- Job: seat a small vertical vacuum tank against the corner of an upright steel tube. Two saddles, one above the other, hold each tank.
- Datum: the tank's axis. The tank is 102 mm across and weighs about 1.6 kg with its fittings.
- The upright's outer side face lies 47 mm to the right of the axis and its front face 30 mm behind it. The corner between them has an 8 mm radius.
- Two band clamps go round tank and upright together and pull them toward each other. Between the bands there are 66 mm of height for both saddles.
- The tank must come off when the bands are opened.
- 300 a year, for indoor use.

Without a seat, the bands would pull a round tank onto a rounded corner, and it could roll off to either side. The saddle fills that gap: a hollow of 51 mm radius on one side, and an inside corner with the upright's own 8 mm radius on the other.

It is a flat profile, so I laser-cut it from 8 mm S355 plate in one contour. The hollow wraps 77 degrees of the tank, enough to stop it moving sideways. The thinnest place, between hollow and corner, is still 7.9 mm.

The saddle lies on the upright for 18 mm across the front and 36 mm along the side, and is welded there. Nothing joins it to the tank. Two plates take 16 mm of the 66 mm between the bands, so they can stand well apart and keep the tank upright.

CAD program (FreeCAD, mm):

```python
"""Tank saddle."""

import math

import FreeCAD as App
import Part
from FreeCAD import Vector

PLATE = 8
UPRIGHT = (60, 30)
BAR_WALL = 4
UPRIGHT_X = 80
BAR_W = 145
BAR_OUTER = UPRIGHT_X + UPRIGHT[1] / 2
BAR_FRONT = BAR_W + UPRIGHT[0] / 2
TANK_X = -142
TANK_W = 205
TANK_D = 102

x, y = -BAR_OUTER - TANK_X, TANK_W - BAR_FRONT  # the upright's corner, from the tank's axis
r = TANK_D / 2
a = math.atan2(y + 36, x - 32)  # the saddle's far end, as an angle round the tank
f = 2 * BAR_WALL
m = f * (1 - math.sqrt(0.5))

tank_start = Vector(r, 0, 0)
tank_middle = Vector(r * math.cos(a / 2), r * math.sin(a / 2), 0)
tank_end = Vector(r * math.cos(a), r * math.sin(a), 0)
fillet_start = Vector(x + f, y, 0)
fillet_end = Vector(x, y + f, 0)

outline = Part.Wire([
    *Part.makePolygon([tank_start, Vector(x + 18, 0, 0), Vector(x + 18, y, 0), fillet_start]).Edges,
    Part.Arc(fillet_start, Vector(x + m, y + m, 0), fillet_end).toShape(),
    *Part.makePolygon([fillet_end, Vector(x, y + 36, 0), Vector(x - 32, y + 36, 0), tank_end]).Edges,
    Part.Arc(tank_end, tank_middle, tank_start).toShape(),
])
saddle = Part.Face(outline).extrude(Vector(0, 0, PLATE))

result = saddle
Part.show(result)
```
